This panel closes the rear of a chest of drawers, keeps the case square and should help to hold it down when a 27 kg child hangs on an open drawer. With heights from the floor and widths from the centreline, it fits between case sides at ±535 mm, a base board at 188 mm and a top at 842 mm, all with grooves 7 mm deep and 9.2 mm wide whose front wall lies 536 mm behind the front toes; it slides down from above before the top goes on, and has 33 mm of depth from that wall to the room's wall. The top stands on solid wood 140 mm high that shrinks as it dries from 10 to 7% moisture, two wall straps are each held by two 4 mm screws at ±400 mm, 784 and 808 mm up, and 40 panels are needed a year.

Weight is useful here, because it sits far behind the toes. I use 18 mm plywood: at 600 kg/m³ it weighs 7.6 kg and adds 7.6 × 9.81 × 0.545 = 41 Nm against tipping. A 6 mm sheet would add a third of that.

The panel is too thick for the grooves, so the router leaves an 8.5 mm tongue level with the front face, reaching 6.8 mm beyond the shoulders. Cutting it to gauge keeps the sheet's thickness tolerance out of the fit. Its rear edges are rounded by 1.5 mm to slide down easily.

The lower shoulder rests on the base board. There is 1 mm free at each side and 1.5 mm at the top, where the shrinking wood takes 140 × 3% × 0.0025 = 1.1 mm. Left loose, the panel would let the case lean by about 2 mm, so its tongue is glued against the front walls of the grooves in the case sides and base board. It stays dry in the top and along the uppermost 140 mm of the sides, where the solid wood must move. Four 2.8 mm pilots, 14 mm deep, take the strap screws.

CAD program (CadQuery, mm):

```python
"""Back. Z is the height from the floor; Y runs rearward from the panel's front face, 536 mm behind the front toes."""

import cadquery as cq

HEIGHT = 860
TOP_T = 18
EASE = 1.5
CASE_X = 560
SIDE_T = 25
LEDGE_Z = 188
INSIDE_X = CASE_X - SIDE_T
TOP_Z = HEIGHT - TOP_T
FIT = 0.2
HOUSING = 7
CASE_BACK_T = 18
BACK_TONGUE = 8.5
PANEL_PLAY = 1
BACK_ROOM = 1.5  # over the back, so that the top can rise and sink with the solid wood under it
STRAP_X = 400
STRAP_Z = 820
STRAP_HOLES = (12, 36)
FIX_PILOT = 2.8
FIX_DEEP = 14
HANDS = (-1, 1)


def strap_screws():
    return [(hand * STRAP_X, STRAP_Z - down) for hand in HANDS for down in STRAP_HOLES]


half, top, tongue = INSIDE_X - PANEL_PLAY, TOP_Z - BACK_ROOM, HOUSING - FIT
panel = cq.Workplane("XY", origin=(0, 0, LEDGE_Z)).box(
    2 * half, CASE_BACK_T, top - LEDGE_Z, centered=(True, False, False)
)
back = (
    cq.Workplane("XY", origin=(0, 0, LEDGE_Z - tongue))
    .box(
        2 * (half + tongue),
        BACK_TONGUE,
        top - LEDGE_Z + 2 * tongue,
        centered=(True, False, False),
    )
    .faces(">Y")
    .edges()
    .fillet(EASE)
    .union(panel)
)
screws = (
    cq.Workplane("XZ", origin=(0, CASE_BACK_T, 0))
    .pushPoints(strap_screws())
    .circle(FIX_PILOT / 2)
    .extrude(FIX_DEEP)
)

result = back.cut(screws)
```
